- Ten of these carry the thin roller shaft at the delivery tip of a wire belt conveyor: 300 a year.
- Datum: shaft axis; u back toward the machine, v up and square to it.
- Shaft: 8 mm, turning in a flanged plastic bush, 12.1 outside with a body 5 long; flange 15 x 1.
- A cross bar ties the lugs together: front face at u 24, from v 0 to v 10.
- Rollers of 26 mm diameter sit on the shaft, the nearest face 2 mm from the lug.
- The belt's wires pass round at radius 13 and its joints reach in to 11.4. The lug must stay inside that.
- A jammed belt pulls the shaft toward the bar with 790 N, shared by all ten.
- Food area, 80 °C wash.

The belt leaves a radius of 11.4 mm, and the bush needs a 12 mm seat. An eye of 10 mm radius fits between: 4 mm of metal round the seat and 1.4 mm of air under the joints.

From the eye the lug tapers to about 10 mm where it butts against the cross bar. Its upper edge runs level with the bar's top, so it makes no step under the belt.

It is 5 mm thick, the length of the bush's body, and that leaves 1 mm between the bush's flange and the roller. The load is small: 79 N over 5 x 10 mm is 1.6 N/mm² in compression, and about 6 with the bending from the bar's 5 mm offset.

Stainless 304 plate, laser-cut, suits a flat outline in hundreds. The seat is drilled and reamed, since a press fit needs a rounder hole than the laser leaves. A ground bar through all ten keeps them in line for welding.

The part in build123d (millimetres):

```python
"""Tip lug. Butts against the tip bar; the origin is on the tip shaft."""

import math
from build123d import *

PLATE = 5
TIP_BAR, TIP_BAR_U = (25, 660, 10), 24
LUG_H = 20
TIP_BUSH_D = 12


def spans(wheels):
    """The straight runs of a band round wheels (centre, radius), anticlockwise; a negative radius is a reverse bend."""
    runs = []
    for (a, ra), (b, rb) in zip(wheels, wheels[1:] + wheels[:1]):
        gap = Vector(b) - Vector(a)
        normal = gap.normalized().rotate(Axis.Z, -90 + math.degrees(math.asin((ra - rb) / gap.length)))
        runs.append((Vector(a) + normal * ra, Vector(b) + normal * rb))
    return runs


def band(wheels, grow=0):
    """The lines and arcs of that band in turn."""
    runs = spans([(centre, radius + grow) for centre, radius in wheels])
    return [edge for (a, b), (c, _) in zip(runs, runs[1:] + runs[:1]) for edge in (Edge.make_line(a, b), Edge.make_tangent_arc(b, b - a, c))]


def wrapped(wheels, grow=0):
    return Face(Wire(band(wheels, grow)))


root = TIP_BAR[2] / 2
with BuildPart() as part:
    with BuildSketch(Plane.XZ):
        add(wrapped([((0, 0), LUG_H / 2), ((TIP_BAR_U, root), root)]))
        with Locations((TIP_BAR_U, 0)):
            Rectangle(LUG_H, 2 * LUG_H, align=(Align.MIN, Align.CENTER), mode=Mode.SUBTRACT)
        Circle(TIP_BUSH_D / 2, mode=Mode.SUBTRACT)
    extrude(amount=PLATE / 2, both=True)

result = part.part
```
